Carries motor and gears inside a juicer's base. Datum: main shaft axis; z 0 is the face on which the return spring stands; x, y in mm.

- Main shaft: 4.8 mm, turns and slides 3 mm; up to 65 N sideways. The gear hub above it comes down to z 6.3.
- Spring: bore 11, 11 N.
- Gear pin: 5 × 18 steel at (20.7, −27.6), top held in the housing at z 17. The gear on it rests at z 4.1, in a 26 mm recess; its rim is at z 0.8. Up to 60 N across the pin.
- Motor below, at (0, −36): pilot 14 × 2; ears 1.2 thick, holes at (−31.7, −21.2) and (31.7, −50.8).
- Housing bosses: 6.5 mm, ending at z 5.5, at (−30, −47), (44, −12), (−12, 36).
- All screws 2.9 × 13, from below.
- A switch, top z −11.6, lies under x −26.5. Loose leads must not pass over it towards the axis.
- Motor up to 80 °C, mains nearby. 200,000 a year.

Three axes must keep their distances beside a warm motor, so one plate holds them all. Glass-filled PA6 V0 stays stiff when hot and resists flame. Bearing, pin seat and motor pilot lie in one mould half.

The plate is 2.5 mm thick and no wider than its screws and ears need. A 4 mm spigot centres the spring and lengthens the shaft's 5 mm bearing to 6.5 mm. The pin presses 5.1 mm deep into a 4.95 mm hole, and its boss carries the gear at z 4.1.

The pin also locates the plate in the housing. The three screw pillars therefore have cups 0.5 mm wider than the bosses and 3.4 mm holes, so they don't fight it. Bosses over the motor's ears take the full length of the screws.

A rib under the plate at x −26.5 reaches down to z −10.8, 0.8 mm above the switch, and keeps the leads out.

CAD program (FreeCAD, mm):

```python
"""Gear plate."""

import FreeCAD as App
import Part
from FreeCAD import Vector
from math import acos, cos, degrees, radians, sin, tan

DRAFT = 0.6
SCREW_L = 13
PILOT_D, CLEAR_D, BOSS_D = 2.3, 3.2, 6.5
POST_D = 9.5
WELL_D = 6.4
Z_BOSS = 43.5
SEAT_T = 2.5
BEAM_ANGLES = (30, 150, 210, 330)
BEAM_T = 1.4
Z_STAGE = 10.5
SWITCH_H = 15.9
HEEL_X = -23.5
GUARD_X = HEEL_X - 3
PINION_TEETH, WHEEL_TEETH, OUTPUT_TEETH = 14, 42, 55  # 11.8 to 1: 750 rpm at the motor, 64 at the cone
FAST_M = 0.8
SLOW_M = 1
FAST_A, SLOW_A = FAST_M * (PINION_TEETH + WHEEL_TEETH) / 2, SLOW_M * (PINION_TEETH + OUTPUT_TEETH) / 2
MOTOR_R = 36
MOTOR_AT = 270
MOTOR_PILOT_D = 14
EAR_R = 35
EAR_AT = 155
IDLER_AT = MOTOR_AT + degrees(acos((MOTOR_R**2 + SLOW_A**2 - FAST_A**2) / (2 * MOTOR_R * SLOW_A)))
Z_PLATE, PLATE_T = 38, 2.5
PLATE_SCREWS = [(-30, -47), (44, -12), (-12, 36)]
PLATE_PLAY, PLATE_CLEAR_D = 0.5, 3.4  # the gear pin locates the plate; its cups and screw holes take up the scatter
Z_IDLER = Z_PLATE + 0.8
WHEEL_H = 5.5
WEB_T = 2.2
PIN_D, PIN_L, Z_PIN, PIN_BOSS_D, PIN_GRIP = 5, 18, Z_PLATE - 1, 9, 0.05
HUB_D = 10.2
JOURNAL_D = 4.8


def polar(r, angle):
    return r * cos(radians(angle)), r * sin(radians(angle))


def lean(height, angle=DRAFT):
    return abs(height) * tan(radians(angle))


MOTOR_XY, IDLER_XY = polar(MOTOR_R, MOTOR_AT), polar(SLOW_A, IDLER_AT)
EARS = [(MOTOR_XY[0] + x, MOTOR_XY[1] + y) for x, y in (polar(EAR_R, EAR_AT), polar(-EAR_R, EAR_AT))]


def post(d, root, tip, draft=DRAFT):
    """A drafted boss or core pin along z, d across at its tip."""
    return Part.makeCone(
        d / 2 + lean(tip - root, draft), d / 2, abs(tip - root), Vector(0, 0, root), Vector(0, 0, tip - root)
    )


def rectangle(length, width, z):
    x, y = length / 2, width / 2
    return Part.makePolygon([Vector(-x, -y, z), Vector(x, -y, z), Vector(x, y, z), Vector(-x, y, z), Vector(-x, -y, z)])


def rib(length, width, root, tip, draft=DRAFT):
    """A drafted rib or core blade along z, length by width at its tip."""
    more = 2 * lean(tip - root, draft)
    return Part.makeLoft([rectangle(length + more, width + more, root), rectangle(length, width, tip)], True, True)


def pillar(root, play=0.2):
    # A screw pillar, with a cup that goes over a boss of the housing with some play
    return post(POST_D, root, Z_BOSS + 1.5).cut(post(BOSS_D + play, Z_BOSS + 1.5, Z_BOSS))


def well(mouth, hole=CLEAR_D):
    # The screw's way up a pillar
    return post(WELL_D, mouth, Z_BOSS - SEAT_T).fuse(post(hole, Z_BOSS - SEAT_T, Z_BOSS))


corners = [PLATE_SCREWS[0], EARS[1], (27, -36), *PLATE_SCREWS[1:], (GUARD_X, 14), EARS[0], (-26, -37)]
outline = Part.makePolygon([Vector(x, y, 0) for x, y in corners + corners[:1]])
plate = Part.Face(outline).makeOffset2D(5).extrude(Vector(0, 0, -PLATE_T))
plate = plate.cut(Part.makeCylinder(MOTOR_PILOT_D / 2 + 0.1, PLATE_T + 2, Vector(*MOTOR_XY, -PLATE_T - 1)))
plate = plate.fuse(post(HUB_D, 0, 4))
plate = plate.cut(Part.makeCylinder(JOURNAL_D / 2 + 0.1, 12, Vector(0, 0, -6)))

# keeps loose leads from passing over the switch; it fits between two walls of the base, 30 degrees either side of the x axis
guard = rib(BEAM_T, 2 * lean(GUARD_X, BEAM_ANGLES[0]) - 4.5, -PLATE_T, Z_STAGE + SWITCH_H + 0.8 - Z_PLATE)
plate = plate.fuse(guard.translated(Vector(GUARD_X, 0, 0)))

plate = plate.fuse(post(PIN_BOSS_D, 0, Z_IDLER + WHEEL_H - WEB_T - Z_PLATE).translated(Vector(*IDLER_XY, 0)))
plate = plate.cut(Part.makeCylinder((PIN_D - PIN_GRIP) / 2, PIN_L, Vector(*IDLER_XY, Z_PIN - Z_PLATE)))

for xy in EARS:
    plate = plate.fuse(post(BOSS_D, 0, SCREW_L - PLATE_T).translated(Vector(*xy, 0)))
    plate = plate.cut(post(PILOT_D - 0.1, -PLATE_T, SCREW_L - PLATE_T).translated(Vector(*xy, 0)))

for xy in PLATE_SCREWS:
    plate = plate.fuse(pillar(Z_PLATE, PLATE_PLAY).translated(Vector(*xy, -Z_PLATE)))
    plate = plate.cut(well(Z_PLATE - PLATE_T, PLATE_CLEAR_D).translated(Vector(*xy, -Z_PLATE)))

result = plate.removeSplitter()
Part.show(result)
```
